A hand bellows for a bee smoker has two wooden boards, each 178 x 125 x 10 mm, whose inner faces are 3 mm apart at the narrow end and open to 20 degrees. Needed is the flexible wall that closes the space between them, hinges them at the narrow end and stops them at 20 degrees against a spring moment of 1.2 Nm. It holds 0.02 bar and folds at every squeeze, outdoors. A steel strip 12.7 mm wide will be tacked round each board's edge, starting 0.5 mm back from the inner face, and can clamp and cover whatever lies on that edge. Yearly need: 10,000.

Thin leather, 0.5 mm, folds into the 3 mm that is left when the boards close. A steel-rule die cuts it as one band, which is wrapped round both boards and glued.

The band is a wedge, narrow at the hinge and wide at the other end, so that it comes taut at 20 degrees and acts as the stop. The spring's 1.2 Nm is only about 7 N at the wide end. The two ends of the band lap across the whole narrow end, which puts the splice on a flat face and gives the hinge two layers.

The sides cover the boards' edges up to the outer faces, so the strips have leather to clamp along almost their whole length. At the corners the band is snipped, starting 1 mm from the inner face. The margins then lie flat on the square ends, and the snips are hidden under the strips.

The part in CadQuery (millimetres):

```python
"""Gusset. One band round both boards; its ends lap at the narrow end and are the hinge."""

import math
import cadquery as cq

CLOTH, CLOTH_R, GLUE = 0.5, 0.5, 0.05
BOARD_L, BOARD_W, BOARD_T = 178, 125, 10
WEDGE, HINGE_GAP = 20, 3  # angle at rest; room between the boards at the hinge
SNIP_Z, SNIP_W = 1, 1.5  # under the strips, the cloth is snipped at the corners, so that it lies flat on the square ends


def sin(angle):
    return math.sin(math.radians(angle))


def cos(angle):
    return math.cos(math.radians(angle))


def folded(plane, t, start, heading, *moves):
    """The section of a folded sheet, along its middle line: a number is a straight, (angle, inside radius) a bend to the left."""
    x, y = start
    stations = [(x, y, heading)]  # the start, then the middle and the end of each move
    for move in moves:
        if isinstance(move, tuple):
            turn = move[0] / 2
            step = 2 * (move[1] + t / 2) * sin(abs(turn) / 2)
        else:
            turn, step = 0, move / 2
        for _ in range(2):
            x += step * cos(heading + turn / 2)
            y += step * sin(heading + turn / 2)
            heading += turn
            stations.append((x, y, heading))

    left = [(px - t / 2 * sin(a), py + t / 2 * cos(a)) for px, py, a in stations]
    right = [(px + t / 2 * sin(a), py - t / 2 * cos(a)) for px, py, a in stations]
    section = cq.Workplane(plane).moveTo(*right[0])
    for side, order in ((left, moves), (right[::-1], moves[::-1])):
        section = section.lineTo(*side[0])
        for i, move in enumerate(order):
            middle, end = side[2 * i + 1], side[2 * i + 2]
            section = section.threePointArc(middle, end) if isinstance(move, tuple) else section.lineTo(*end)
    return section.close()


def on_board(x, z):
    """A point of the upper board's edge, given from its narrow end and inner face, as seen from the plane halfway between the boards (z = 0)."""
    z += HINGE_GAP / 2
    return x * cos(WEDGE / 2) + z * sin(WEDGE / 2), z * cos(WEDGE / 2) - x * sin(WEDGE / 2)


(NARROW_X, NARROW_Z), (WIDE_X, WIDE_Z) = on_board(0, SNIP_Z), on_board(-BOARD_L, SNIP_Z)  # where the cloth folds onto the boards' ends
GUSSET_SIDE, GUSSET_END, GUSSET_CORNER = NARROW_X - WIDE_X - 2 * CLOTH_R, BOARD_W - 2 * CLOTH_R, (90, CLOTH_R)
GUSSET_WRAP = [GUSSET_END, GUSSET_CORNER, GUSSET_SIDE, GUSSET_CORNER, GUSSET_END, GUSSET_CORNER, GUSSET_SIDE + CLOTH + GLUE, GUSSET_CORNER, GUSSET_END]
GUSSET_EDGE = [(NARROW_X - SNIP_W, NARROW_Z), on_board(-2 * SNIP_W, BOARD_T), on_board(SNIP_W - BOARD_L, BOARD_T), (WIDE_X + SNIP_W, WIDE_Z)]  # of a side
MARGIN_W, MARGIN_L = BOARD_W - 2 * SNIP_W, BOARD_T - SNIP_Z

# It is drawn taut; it creases inward as the boards close
gusset = folded("XY", CLOTH, (NARROW_X + CLOTH / 2, -GUSSET_END / 2), 90, *GUSSET_WRAP).extrude(BOARD_L)
profile = (
    cq.Workplane("XZ")
    .polyline([(WIDE_X - 5, 0), (NARROW_X + 5, 0), (NARROW_X + 5, NARROW_Z), *GUSSET_EDGE, (WIDE_X - 5, WIDE_Z)])
    .close()
    .extrude(BOARD_W, both=True)
)
gusset = gusset.intersect(profile)

# the margins on the board's ends
for start in ((WIDE_X - CLOTH / 2, WIDE_Z), (NARROW_X + CLOTH / 2, NARROW_Z), (NARROW_X + 1.5 * CLOTH + GLUE, NARROW_Z)):
    margin = folded("XZ", CLOTH, start, 90, (-WEDGE / 2, CLOTH_R), MARGIN_L).extrude(MARGIN_W / 2, both=True)
    gusset = gusset.union(margin)

result = gusset.mirror("XY", union=True)
```
